Under a robot's wrist hangs a belt pulley, 110.7 mm over its teeth, and its belt must not creep off downwards. This part prevents that and turns with the pulley. Depths are measured from the floor of a round recess in the pulley's underside, 90 mm wide, whose mouth is the pulley's lower face at 16.6 mm. Eight M5 screws on a 65 mm circle come up through the recess floor and hold the pulley; their heads are 5 mm high. A 37 mm hole in the middle must stay open for a cable and a 6 mm tube, which lie across below at depths from 24 mm, and milled edges of the arm begin at 22.5 mm. The belt only leans on the part lightly. With two wrists a robot, 120 are needed a year.

A plain disc on the pulley's lower face would be simplest. But its screw heads would then reach 16.6 + 2 + 5 = 23.6 mm deep, within a millimetre of the tube.

So the part is a hat, turned from 6061. Its crown lies on the recess floor, 2 mm thick, and the screws that hold the pulley clamp it too. Their heads end 7 mm deep, inside the cup.

From the crown a wall 2.9 mm thick runs down to the pulley's lower face. It is 89.8 mm across outside, which centres it in the recess with 0.1 mm all round. There a rim 2 mm thick spreads to 115.7 mm and stands 2.5 mm beyond the teeth, enough to turn back a belt that only leans on it.

The lowest point is 18.6 mm deep, almost 4 mm above the arm's edges. The crown's bore is 37 mm, like the pulley's.

The model, in CadQuery:

```python
"""Wrist flange. Keeps the belt from running down off the wrist pulley; the screws' heads lie in its cup, above the cables. The recess floor is z = 0, and depths run toward -z."""

import math
import cadquery as cq

CLEAR = {3: 3.4, 4: 4.5, 5: 5.5, 6: 6.6, 8: 9, 10: 11, 12: 13.5}
PLATE_19 = 19.05

UPPER_ARM_Z, UPPER_TUB, FOREARM_TUB, JOINT_GAP = 1141, 85, 54, 6
FOREARM_Z = UPPER_ARM_Z + UPPER_TUB + PLATE_19 + JOINT_GAP
JOINT_BEARING = (55, 120, 15)
BEARING_PCD = (65, 105)
STEADY_TOP = 122
WRIST_TEETH = (44, 22, 175)
TEETH_LOW = 9
PULLEY_GRIP = (57, 26.5)


def turned(profile):
    """Revolves (diameter, z) points about z."""
    return cq.Workplane("XZ").polyline([(d / 2, z) for d, z in profile]).close().revolve(360, (0, 0), (0, 1))


def pitch_radius(teeth, pitch):
    return teeth * pitch / (2 * math.pi)


def tip_diameter(teeth, pitch):
    """Over the teeth of an HTD pulley."""
    return round(2 * pitch_radius(teeth, pitch) - {5: 1.14, 8: 1.37}[pitch], 2)


ELBOW_BOSS = UPPER_ARM_Z + STEADY_TOP - FOREARM_Z
FOREARM_TEETH_Z = ELBOW_BOSS + TEETH_LOW
BEARING_SEAT = PLATE_19 + JOINT_GAP - JOINT_BEARING[2]
PULLEY_BORE = 37
WRIST_RECESS = 90
WRIST_DROP = FOREARM_TUB + BEARING_SEAT - FOREARM_TEETH_Z
WRIST_TIPS = tip_diameter(WRIST_TEETH[0], 8)
CUP_WALL, CUP_DEEP = 2, WRIST_DROP - PULLEY_GRIP[1]
WRIST_FLANGE_PROFILE = [(PULLEY_BORE, 0), (PULLEY_BORE, -CUP_WALL), (WRIST_RECESS - 6, -CUP_WALL), (WRIST_RECESS - 6, -CUP_DEEP - CUP_WALL), (WRIST_TIPS + 5, -CUP_DEEP - CUP_WALL), (WRIST_TIPS + 5, -CUP_DEEP),
                        (WRIST_RECESS - 0.2, -CUP_DEEP), (WRIST_RECESS - 0.2, -1), (WRIST_RECESS - 2.2, 0)]

flange = (
    turned(WRIST_FLANGE_PROFILE)
    .copyWorkplane(cq.Workplane("XY"))
    .polarArray(BEARING_PCD[0] / 2, 22.5, 360, 8)
    .hole(CLEAR[5], CUP_WALL)
)

result = flange
```
